Please design the seat for one drive battery of an indoor AGV. The battery is 166 mm wide, 350 mm long and 174 mm high, weighs 20.5 kg, and has its bottom edges rounded to 3 mm. It must lift straight out by its handles. A strap above holds it down, so your part only has to carry it and keep it from sliding. Allow 100 N sideways in a hard stop.

The seat rests on two steel cross tubes, each 40 mm wide with level tops. Measured from the battery's centre, their centrelines lie 130 mm to either side along its length. A neighbouring plate begins 98 mm from the centre across the width. The air is dry. Quantity: 120 a year.

The battery needs a floor and four low walls, with enough play to lift out freely. I fold the tray from one 2 mm DC01 blank, laser-cut, and weld it to the two tubes. At 120 a year that needs no tooling.

The inside is 169 × 353 mm, which leaves 1.5 mm on every side of the battery. The outside is 173 mm wide, so its edge is 86.5 mm from the centre and clears the neighbouring plate by 11.5 mm. The walls are 40 mm high. That stops sliding, and the strap deals with tipping.

The inner bend radius is 2 mm, smaller than the battery's 3 mm edge, so the battery sits flat on the floor. Each wall stops 5 mm short of the corners. The bends then do not run into each other, and no corner has to be welded.

The model, in CadQuery:

```python
"""Battery tray."""

import cadquery as cq

SKIN, BEND = 2, 2  # sheet and its inner bend radius
BATTERY = (166, 350, 174)
TRAY_H = 40
TRAY_PLAY = 1.5


def bent_strip(plane, reach, thickness=SKIN, radius=BEND):
    """Section of bent sheet: a channel TRAY_H high, its outer faces at -reach and reach."""
    outer = radius + thickness
    return (
        cq.Workplane(plane)
        .moveTo(-reach, TRAY_H)
        .lineTo(-reach, outer)
        .tangentArcPoint((outer, -outer))
        .lineTo(reach - outer, 0)
        .tangentArcPoint((outer, outer))
        .lineTo(reach, TRAY_H)
        .lineTo(reach - thickness, TRAY_H)
        .lineTo(reach - thickness, outer)
        .tangentArcPoint((-radius, -radius))
        .lineTo(-reach + outer, thickness)
        .tangentArcPoint((-radius, radius))
        .lineTo(-reach + thickness, TRAY_H)
        .close()
    )


x, y = BATTERY[0] / 2 + TRAY_PLAY + SKIN, BATTERY[1] / 2 + TRAY_PLAY + SKIN
tray = bent_strip("XZ", x).extrude(y - SKIN - BEND - 1, both=True)
tray = tray.union(bent_strip("YZ", y).extrude(x - SKIN - BEND - 1, both=True))

result = tray
```
